- Top of a trailing castor fork under a 115 kg outdoor robot. It joins the swivel pin to the two fork sides.
- Datum: the pin's axis; heights from the ground.
- Swivel pin: steel, ending in a 16 mm stub below a 27 mm shoulder.
- Fork sides: upright steel plates 5 thick, 76 apart inside. Their top edges lie at 231 and run from 29 ahead of the pin to 69 behind it.
- Wheel: 220 across, its axle 60 behind the pin and 110 up.
- Fixed bolt ends hang down to 241 above the crown, and the fork must turn full circle beneath them.
- Worst load: 850 N upward at the wheel.
- Wet, gritty surroundings. 60 a year.

Pin and sides are steel and nothing here needs to come apart, so the crown is a flat S235 plate, laser-cut and welded to all three. The fork is zinc-plated as one afterwards.

It measures 98 x 110 and overhangs the sides by 6 mm all round, which gives each fillet weld a ledge. The 16.2 mm hole takes the pin's stub, and the shoulder rests on the upper face, so the robot's weight does not hang on the weld.

The load trails the pin by 60 mm and bends the crown with 51 N m. Across the hole, 81.8 mm of width and 8 mm of thickness give 872 mm³, or 58 MPa, even without the stiffening of the sides. At 8 mm the top lies at 239, which leaves 2 mm under the bolt ends. The tyre's top is at 220, 11 mm below the plate.

CAD program (CadQuery, mm):

```python
"""Fork crown. The pin's axis is at x = y = 0, and +y points to the rear; z = 0 is the underside, 231 above the ground."""

import cadquery as cq

FORK_GAP = 76
CHEEK_T = 5
CROWN_T = 8
CROWN_FRONT = -35
CROWN_BACK = 75


result = (
    cq.Workplane("XY")
    .center(0, (CROWN_FRONT + CROWN_BACK) / 2)
    .rect(FORK_GAP + 2 * CHEEK_T + 12, CROWN_BACK - CROWN_FRONT)
    .extrude(CROWN_T)
    .edges("|Z")
    .fillet(8)
    .cut(cq.Workplane("XY").circle(16.2 / 2).extrude(CROWN_T))
)
```
